Wing panels of a drone slide on two tubes, which alone locate them. Your part only keeps a panel from sliding off again. It must not fight the tubes.

Take the panel's end face as zero, outward positive. The part sits in the panel's last rib, 3 mm plywood from -3 to 0, with at least 5 mm free behind it; the rib's hole can be cut to suit. It enters a 10 mm bore in the neighbour, whose face stands 0.5 mm off; the panel can be pushed home against it. A vertical M4 screw crosses that bore at +12 and is tightened there from below. Another such part may come from the far side, so stay short of +19.5. The rib's hole can be up to 0.5 mm off.

If the half wing is lifted on end and jolted, it pulls with about 100 N. The joint is opened after most flights, outdoors, in rain. Each aircraft has six: 360 a year.

The pin is pulled along its axis by a cross screw, so it needs an eye, plenty of play and something to keep the eye upright.

I turn it from 303 stainless bar, which machines well and resists rust in a wet joint. It is 8 mm across, so it floats 1 mm each way in the 10 mm bore and leaves locating to the tubes. A head 11 mm across and 1.5 mm thick sits behind the rib and takes the pull, so the glue does not have to.

A flat milled 3 mm above the axis keys the pin in a matching hole and holds the eye vertical. The eye is 5.5 mm, 0.75 mm larger than the screw all round. Its centre is at 11.25, so its far edge just meets the screw at 12. About 10 mm² remains beside the eye: 100 N gives 10 MPa. The pin ends at 17.5 with a 1 mm chamfer to find the bore.

CAD program (CadQuery, mm):

```python
"""Lock pin."""

import cadquery as cq

PLY = 3
LOCK_D = 8
LOCK_FLAT = 3
LOCK_REACH = 17.5
LOCK_SCREW = 12
LOCK_HEAD = (11, 1.5)
LOCK_LEAD = 1
LOCK_EYE = 5.5
LOCK_M = 4

# Its flat in the rib keeps the eye upright. The far side of the eye bears on the screw; pushed right home, a panel has the eye nearly round about it
pin = (
    cq.Workplane("XY", origin=(0, 0, -PLY))
    .circle(LOCK_D / 2)
    .extrude(PLY + LOCK_REACH)
    .faces(">Z")
    .edges()
    .chamfer(LOCK_LEAD)
)
head = cq.Workplane("XY", origin=(0, 0, -PLY)).circle(LOCK_HEAD[0] / 2).extrude(-LOCK_HEAD[1])
flat = cq.Workplane("XY", origin=(0, LOCK_FLAT, -PLY)).box(
    LOCK_D, LOCK_D, PLY + LOCK_REACH, centered=(True, False, False)
)
eye = (
    cq.Workplane("XZ", origin=(0, 0, LOCK_SCREW - (LOCK_EYE - LOCK_M) / 2))
    .circle(LOCK_EYE / 2)
    .extrude(LOCK_D, both=True)
)

result = pin.union(head).cut(flat).cut(eye)
```
